A robot's rear-view camera, 92 x 50 mm and 130 g, is to look level backwards from the middle of a 25 mm square aluminium tube that crosses the robot; its four 2.9 mm tapping screws form an 80 x 38 mm pattern and go 8 mm into whatever holds it. At the same spot, from 4 to 24 mm left of the middle, the folded arm's rubber buffer comes to rest from the front with up to 520 N, and mustn't meet a screw head. The tube's ends are free during assembly; two brackets a year, for indoor use.

The buffer's 520 N decides the layout. A split clamp would have a joint or screws in front, where the buffer lands, so the bracket is a closed sleeve right round the tube, slid on from its end. The front wall, 4.8 mm thick, is pressed flat against the aluminium and only carries compression.

Behind, the sleeve grows into a plate 104 x 66 mm for the camera. It is 8 mm thick, as deep as the screws go, with 2.3 mm pilots.

Every outline runs straight along the tube, so the piece prints on end in PETG without supports. Its layers then lie across the tube, and each one is a closed ring round it.

The square opening is 25.4 mm, for an easy slide. Two screws through the front wall, 36 mm either side of the middle, stop it from shifting. Their 8 mm heads stay 8 mm clear of the buffer.

The model, in OpenSCAD:

```openscad
// Rear camera bracket, where it sits on the robot: x runs to the robot's left along the tube, y to the rear, z up from the floor. The tube's middle is at (0, 168, 758.5).

$fn = 96;
eps = 0.01;

CLEAR_4 = 4.5;
SMALL_PILOT = 2.3;
SMALL_TUBE = 25;
BAR_AT = [168, 758.5];
SLEEVE_W = 35;
REAR_SCREW_X = 36;
CAMERA_BACK = 8;
CAMERA_SCREWS = [for (x = [-40, 40], y = [-19, 19]) [x, y]];
REAR_CAMERA_Z = 760;
REAR_SLEEVE = 52;

BAR_POCKET = SMALL_TUBE + 0.4;
SLEEVE_FRONT = BAR_AT[0] - SLEEVE_W / 2;

module centred(width, height, radius = 0) {
    offset(r = radius)
        square([width - 2 * radius, height - 2 * radius], center = true);
}

// extrudes a sketch in (y, z) from x0 to x1
module across(x0, x1) {
    translate([x0, 0, 0])
        rotate([90, 0, 90])
            linear_extrude(x1 - x0)
                children();
}

module bar_sleeve(x0, x1) {
    across(x0, x1)
        translate(BAR_AT)
            centred(SLEEVE_W, SLEEVE_W, 5);
}

// the middle of the camera's face, z to the rear
module rear_camera_place() {
    translate([0, BAR_AT[0] + SLEEVE_W / 2 + CAMERA_BACK, REAR_CAMERA_Z])
        rotate([90, 0, 180])
            children();
}

difference() {
    union() {
        bar_sleeve(-REAR_SLEEVE, REAR_SLEEVE);

        rear_camera_place()
            translate([-REAR_SLEEVE, -33, -CAMERA_BACK])
                cube([2 * REAR_SLEEVE, 66, CAMERA_BACK]);

        // square rear corners, where the sleeve meets the plate
        across(-REAR_SLEEVE, REAR_SLEEVE)
            translate([BAR_AT[0], BAR_AT[1] - SLEEVE_W / 2])
                square([SLEEVE_W / 2 + 1, SLEEVE_W]);
    }

    // the tube
    across(-REAR_SLEEVE - eps, REAR_SLEEVE + eps)
        translate(BAR_AT)
            centred(BAR_POCKET, BAR_POCKET);

    // screws into the tube, from the front
    for (x = [-REAR_SCREW_X, REAR_SCREW_X])
        translate([x, SLEEVE_FRONT - eps, BAR_AT[1]])
            rotate([-90, 0, 0])
                cylinder(h = 6 + eps, d = CLEAR_4);

    // pilots for the camera's screws
    rear_camera_place()
        for (at = CAMERA_SCREWS)
            translate([at[0], at[1], -CAMERA_BACK - 2])
                cylinder(h = CAMERA_BACK + 2 + eps, d = SMALL_PILOT);
}
```
